A camera head is turned by a bronze wheel of 40 right-hand helical teeth, module 1, 8 mm wide. Design the worm that drives it, 27.05 mm from the wheel's axis, at 40:1. The head has no brake and must stay put with the power off.

Positions along the worm, from the wheel's middle:
- bearings 698, 8 x 19 x 6, inner ring 11.5 mm across: from −19.5 to −13.5, and from 14 to 20;
- both sit in one 19 mm bore, through which the worm goes in with them;
- a belt pulley, 8 mm bore, from 25 to 41, with an M3 set screw at 37.5.

Peak torque at the wheel is 4 N m, so 200 N along the worm; up to 400 rpm. Greased and sealed. We need 60 a year.

Holding without power asks for one start and a small lead angle. The wheel's pitch radius is 20.05 mm, which leaves 14 mm of pitch diameter for the worm. The lead angle is then asin(1/14) = 4.1°, and the wheel can't drive the worm once friction exceeds about 0.07.

420 stainless is turned and threaded soft, then hardened. The journals are ground and the flanks polished, since they slide on bronze. The thread is 18 mm long and 16 across, so it passes the 19 mm bore. Cut straight through the square ends, it would taper to knife edges, which can crack in hardening and break off into the grease. So before hardening, a little over half a turn is milled away at each end, down to the neck, and the thread starts bluntly where the crest has its full width of 0.8 mm. It stays whole for over 5 mm either side of the middle, and the wheel's teeth touch it only within 3 mm. Necks of 10.8 mm stand against the inner rings without touching the seals, and carry the 200 N.

The bearings are pressed on journals of 8.006 mm. Toward the pulley the shaft drops to 7.97 mm, with a short cone between, so pulley and bearing slide on easily. A flat 0.5 mm deep takes the pulley's set screw.

The model, in build123d:

```python
"""Worm."""

import functools
import math
from build123d import *

MODULE, WHEEL_TEETH, WORM_PD, WORM_L, WORM_PLAY = 1, 40, 14, 18, 0.03
LEAD_ANGLE = math.degrees(math.asin(MODULE / WORM_PD))
WORM_LEAD, WORM_WHEEL_PD = (v * MODULE / math.cos(math.radians(LEAD_ANGLE)) for v in (math.pi, WHEEL_TEETH))
SET_FLAT = 0.5
THREAD_END_X = 1.5  # the thread's blunt ends, where the crest still has its full width
CASE_X = 20
CASE_PLATE_T = 3
WORM_SHIM = (13, 19, 0.5)  # DIN 988, between the bearing at -19.5 and the cover that holds it in the bore: a pack of 0.3 to 0.9, picked in steps of 0.05 so that the worm has under 0.05 of end play, or 0.14 degrees at the cameras
BEARINGS = {"6001": (12, 28, 8, 17.1), "6804": (20, 32, 7, 23.8), "6802": (15, 24, 5, 17.9), "6801": (12, 21, 5, 14.9), "698": (8, 19, 6, 11.5), "6906": (30, 47, 9, 35.4), "3204": (20, 47, 20.6, 28.6)}  # bore, outside, width, inner ring
SLIP_FIT = 0.04
JOURNAL_PRESS = 0.006


def block(xs, ys, zs, mode=Mode.ADD):
    with Locations((sum(xs) / 2, sum(ys) / 2, sum(zs) / 2)):
        Box(*(abs(b - a) for a, b in (xs, ys, zs)), mode=mode)


def half_section(*corners):
    """The sketch of a piece that is turned about z, from (diameter, z) corners."""
    with BuildSketch(Plane.XZ, mode=Mode.PRIVATE) as half:
        Polygon(*[(d / 2, z) for d, z in corners], align=None)
    return half.sketch


def steps(z, *rows, lead=0.5):
    """Corners for (diameter, up to z) rows from z on, with a lead-in at each end: positive on a shaft, negative in a bore."""
    corners = []
    for d, to in rows:
        corners, z = corners + [(d, z), (d, to)], to
    (d0, z0), (d1, z1) = corners[0], corners[-1]
    if not lead:
        return corners
    return [(d0 - 2 * lead, z0), (d0, z0 + abs(lead)), *corners[1:-1], (d1, z1 - abs(lead)), (d1 - 2 * lead, z1)]


def turned(outside, bore=None):
    return half_section(*outside, *(bore or [(0, outside[0][1]), (0, outside[-1][1])])[::-1])


WORM_GAP = WORM_LEAD / 2 + WORM_PLAY - 2.5 * MODULE * math.tan(math.radians(20))  # width of the thread's root
PULLEY_X = CASE_X + CASE_PLATE_T + 2  # where the pulleys begin
PULLEY_L, PULLEY_HUB_L, WORM_NECK_D, WORM_COLLAR = 16, 7, 10.8, CASE_X - BEARINGS["698"][2]
WORM_JOURNAL = BEARINGS["698"][0] + JOURNAL_PRESS
WORM_START = WORM_SHIM[2] - CASE_X
WORM_BLANK = steps(WORM_START, (WORM_JOURNAL, WORM_START + BEARINGS["698"][2]), (WORM_NECK_D, -WORM_L / 2), (WORM_PD + 2 * MODULE, WORM_L / 2), (WORM_NECK_D, WORM_COLLAR), (WORM_JOURNAL, CASE_X), (WORM_JOURNAL - SLIP_FIT, PULLEY_X + PULLEY_L))
WORM_BLANK[-3] = (WORM_JOURNAL - SLIP_FIT, CASE_X + 1)  # a cone that leads the bearing on


@functools.cache
def make_worm():
    """One start, right-handed, along z; hardened, with ground journals."""
    root, tip, flank = WORM_PD / 2 - 1.25 * MODULE, WORM_PD / 2 + MODULE, math.tan(math.radians(20))
    journal = BEARINGS["698"][0]
    with BuildSketch(Plane.XZ) as gap:
        mouth = WORM_GAP / 2 + (tip + 0.2 - root) * flank
        Polygon((root, -WORM_GAP / 2), (tip + 0.2, -mouth), (tip + 0.2, mouth), (root, WORM_GAP / 2), align=None)
    turn = sweep(gap.sketch, Helix(WORM_LEAD, WORM_LEAD, root), is_frenet=True)
    with BuildPart() as end:  # the tapering end of the thread, down to the neck; the cut's sloping floor stays within the groove
        with Locations(Plane((THREAD_END_X, 0, 2.5 * WORM_LEAD), x_dir=(1, 0, 0), z_dir=(0, WORM_LEAD / 4, root)).location):
            Box(20, 20, WORM_LEAD, align=(Align.MAX, Align.CENTER, Align.MIN))
        Cylinder(WORM_NECK_D / 2, 2 * CASE_X, mode=Mode.SUBTRACT)
    with BuildPart() as worm:
        revolve(turned(WORM_BLANK), Axis.Z)
        for turn_over in (0, 180):  # milled away before hardening
            add(Rot(turn_over, 0, 0) * end.part, mode=Mode.SUBTRACT)
        for k in range(-4, 4):
            add(Pos(0, 0, k * WORM_LEAD) * turn, mode=Mode.SUBTRACT)
        block((-4, 4), (journal / 2 - SET_FLAT, journal), (PULLEY_X + PULLEY_L - PULLEY_HUB_L, PULLEY_X + PULLEY_L), Mode.SUBTRACT)  # for the set screw
    return worm.part


result = make_worm()
```
